Floor of a wrap-round bumper, which also carries the truck's front obstacle scanner. Datum: the foremost point of the truck's nose; y forward, x from the middle.

- The nose behind is a steel arc of 930 mm radius. It ends 413 mm either side of the middle, runs on straight for 12 mm, and turns with a 30 mm corner radius into flanks 880 mm apart.
- The bumper is a 5 mm steel band. Its inner front face lies at y = 150, its corners have 180 mm inside radius, and its two legs run back 880 mm apart.
- The legs spring outward over the chassis when the bumper is fitted, so they must stay free.
- The scanner's guard, 120 mm wide, is welded on in the middle, with its back 5 mm ahead of the nose.
- If the truck drives against a wall, the front takes up to 2,870 N.
- The bumper must come off forward without scraping the nose.
- 200 a year.

The band alone would dent between its corners, so the pan fills the space behind it and ties it together. It is one flat blank of 4 mm S235, laser-cut and welded along the band's front and corners.

Its rear edge is an arc of 933 mm radius about the nose's own centre, with a short straight at each end. That keeps an even 3 mm gap, enough to pull the bumper off without scraping. In a push of 2,870 N the pan holds the front and corners in shape, and the two legs carry the force back. Only a harder blow would close the gap, and then the pan bears on the nose.

The front corners follow the band's 180 mm radius. At the sides the pan stops 3 mm short of each leg, at 874 mm overall width. Nothing ties the legs there, and they can spring over the chassis.

In the middle it is 147 mm deep, a flat seat for the scanner's guard.

The model, in CadQuery:

```python
"""Bumper pan, its underside on z = 0.

Here y runs rearward, and the nose's foremost point lies at y = -385. The skirt is the nose's steel plate."""

import math
import cadquery as cq

Z = cq.Vector(0, 0, 1)
HALF = 440
SKIRT_END = -195
NOSE_Y = -385
NOSE_R = 930
CORNER_R = 30
SKIRT_FLAT = 12
BUMPER_Y = -540
BUMPER_R = 185
BUMPER_T = 5
PAN_T = 4
PAN_GAP = 3


def both_sides(points):
    """Half of an outline, then its mirror image on the way back."""
    return [*points, *[(-x, y) for x, y in points[::-1]]]


def skirt_line(inset):
    """The skirt from above, from the nose to one end: ends of the wide arc, the flat, the corner's middle and end, the leg."""
    sweep = math.asin((HALF - CORNER_R) / math.hypot(NOSE_R - CORNER_R, SKIRT_FLAT)) - math.atan(SKIRT_FLAT / (NOSE_R - CORNER_R))
    out = lambda t: cq.Vector(math.sin(t), -math.cos(t), 0)
    start = cq.Vector(0, NOSE_Y + NOSE_R, 0) + out(sweep) * (NOSE_R - inset)
    centre = start + Z.cross(out(sweep)) * SKIRT_FLAT - out(sweep) * (CORNER_R - inset)
    return [start, *(centre + out(t) * (CORNER_R - inset) for t in (sweep, (sweep + math.pi / 2) / 2, math.pi / 2)), cq.Vector(HALF - inset, SKIRT_END, 0)]


corner = skirt_line(-PAN_GAP)[1].y - 10
nose = cq.Workplane("XY").center(0, NOSE_Y + NOSE_R).circle(NOSE_R + PAN_GAP).extrude(PAN_T)
between_legs = cq.Workplane("XY").rect(2 * (HALF - PAN_GAP), -2 * BUMPER_Y).extrude(PAN_T)

pan = (
    cq.Workplane("XY")
    .polyline(both_sides([(HALF, BUMPER_Y + BUMPER_T), (HALF, corner)]))
    .close()
    .extrude(PAN_T)
    .edges("|Z and <Y")
    .fillet(BUMPER_R - BUMPER_T)
    .cut(nose)
    .intersect(between_legs)  # the band's legs stay unwelded, and spring over the chassis
)

result = pan
```
